- Close the service opening in the right side of a camera aircraft's nose, flush with the shell, and let in cooling air for the electronics behind.
- Datum: x forward, z up, y sideways from the fuselage's axis.
- Opening: x = 1004 to 1260, z = -82 to 77, with corner radii of 22 mm at the rear and 72 mm at the front.
- Shell: 1.8 mm thick. Its half width is 159 mm at x = 1005 and 163 mm at x = 1135; ahead of x = 1186 it is a sphere of radius 163 mm.
- A frame behind the opening supports the edge and takes four 2.2 mm tapping screws with 4 mm heads, 1.6 mm high, at (x, z) = (1015, 47), (1015, -50), (1243, 33) and (1243, -33).
- Up to 20 mm of depth is free behind the panel at x = 1195 to 1240.
- Air arrives from ahead at 30 m/s, with rain and salt. 40 a year.

A flush cover with air inlets could be formed and have ducts bonded on. Printed in PA12, cover and inlets are one piece, and 40 a year need no mould.

The panel follows the nose's surface at the shell's own 1.8 mm, and stands back 0.8 mm from the opening all round, so that it goes in by hand. The screws have 2.4 mm holes and 4.6 mm seats for their heads, which stand out by less than 1 mm at their middles. The curved wall alone is too thin for these flat seats: without more behind it, only 0.5 to 0.6 mm is left at the axis of the two rear screws, and on the side toward the panel's mid-height the seat breaks through. So each screw has a pad behind it, 9 mm across and 1.5 mm thick, which leaves at least 1.3 mm under every head. The frame's designer is asked for a pocket for each pad, 11 mm across and 1.5 mm deep, with a floor that follows the nose's surface; without the pockets the pads hold the panel more than 1 mm out of flush.

Two sunk scoops lie one above the other near the front. Neither stands out into the airstream: each floor slopes inward toward the rear, 7 mm in 36 mm, and breaks through at its deep end. A thicker pad behind, reaching 10 mm under the surface, gives the slopes their depth. The slots that open are only a few millimetres long, so the airflow has to be measured. Rain and salt come in with the air, as nothing in the panel holds them back: the circuit boards behind must be coated, and the nose must drain.

CAD program (CadQuery, mm):

```python
"""Side panel."""

import math
import cadquery as cq

NOSE_ROWS = [(866, 119, 119, -119), (872, 130, 129, -140), (884, 138, 137, -151), (910, 146, 145, -156), (950, 153, 154, -158),
             (1005, 159, 161, -161), (1070, 162, 165, -163), (1135, 163, 166, -163)]
DOME_X, DOME_R, NOSE_WALL = 1186, 163, 1.8
PANEL_X, PANEL_Z = (1004, 1260), (-82, 77)
PANEL_SCREWS = [(1015, 47, 152), (1015, -50, 151), (1243, 33, 149), (1243, -33, 149)]  # x, z, half width there


def rod(at, d, length):
    return cq.Workplane("XZ", origin=at).circle(d / 2).extrude(length)


def rounded(xs, zs, r, front_r):
    """A block across the nose's side with round corners; those at its greater x have a radius of their own."""
    return (
        cq.Workplane("XZ", origin=(sum(xs) / 2, -80, sum(zs) / 2))
        .rect(xs[1] - xs[0], zs[1] - zs[0])
        .extrude(120)
        .edges("|Y and <X").fillet(r)
        .edges("|Y and >X").fillet(front_r)
    )


def even(rows, count):
    """Rows at even steps along the curve of their first two sizes, on lines that never overshoot the given ones."""
    steps = [math.dist(a[:2], b[:2]) for a, b in zip(rows, rows[1:])]
    rates = [[(q - p) / h for p, q in zip(a, b)] for a, b, h in zip(rows, rows[1:], steps)]
    slopes = [rates[0], *([2 * p * q / (p + q) if p * q > 0 else 0 for p, q in zip(a, b)] for a, b in zip(rates, rates[1:])), rates[-1]]
    laid = []
    for i in range(count):
        s, k = i * sum(steps) / (count - 1), 0
        while k < len(steps) - 1 and s > steps[k]:
            s, k = s - steps[k], k + 1
        t, h = s / steps[k], steps[k]
        laid.append(tuple((1 + 2 * t) * (1 - t) ** 2 * a + t * (1 - t) ** 2 * h * p + t * t * (3 - 2 * t) * b + t * t * (t - 1) * h * q
                          for a, b, p, q in zip(rows[k], rows[k + 1], slopes[k], slopes[k + 1])))
    return laid


def nose_sections(depth):
    """Centre x and z, half width and half height of the nose's ellipses."""
    dome = [(DOME_X + DOME_R * math.sin(t), *(k * DOME_R * math.cos(t) for k in (1, 1, -1))) for t in map(math.radians, (0, 15, 30, 45, 60, 74, 86))]
    rows = even(NOSE_ROWS + dome, 36)
    for k, (x, half, top, bottom) in enumerate(rows):
        a, b = rows[max(k - 1, 0)], rows[min(k + 1, len(rows) - 1)]
        slope = math.atan2(b[1] - a[1], b[0] - a[0])
        yield x + depth * math.sin(slope), (top + bottom) / 2, half - depth * math.cos(slope), (top - bottom) / 2 - depth * math.cos(slope)


def nose_body(depth=0):
    angles = [math.radians(360 * i / 24) for i in range(24)]
    wires = []
    for x, z, wide, high in nose_sections(depth):
        ring = [cq.Vector(x, wide * math.cos(a), z + high * math.sin(a)) for a in angles]
        wires.append(cq.Wire.assembleEdges([cq.Edge.makeSpline(ring, periodic=True, parameters=list(range(25)))]))
    return cq.Workplane(obj=cq.Solid.makeLoft(wires))


def nose_layer(outer, inner, within):
    return outer.intersect(within).cut(inner)


outline = rounded((PANEL_X[0] + 0.8, PANEL_X[1] - 0.8), (PANEL_Z[0] + 0.8, PANEL_Z[1] - 0.8), 22 - 0.8, 72 - 0.8)
panel = nose_layer(nose_body(), nose_body(NOSE_WALL), outline)

sunk = nose_body(1)
panel = panel.union(nose_layer(sunk, nose_body(10), rounded((1202, 1234), (-31, 31), 3, 11)))

# pads under the screws' seats, in pockets of the frame
pad_floor = nose_body(NOSE_WALL + 1.5)
for x, z, half in PANEL_SCREWS:
    panel = panel.union(nose_layer(sunk, pad_floor, rod((x, -half - 3, z), 9, -12)))

scoop_depth = (
    cq.Workplane("XY", origin=(0, 0, -40))
    .polyline([(1200, -149), (1236, -156), (1236, -170), (1200, -170)])
    .close()
    .extrude(80)
)
for zs in ((5, 29), (-29, -5)):
    panel = panel.cut(rounded((1204, 1232), zs, 3, 11).intersect(scoop_depth))

for x, z, half in PANEL_SCREWS:
    panel = panel.cut(rod((x, -half - 3, z), 2.4, -10))
    panel = panel.cut(rod((x, 0.6 - half, z), 4.6, 6))

result = panel
```
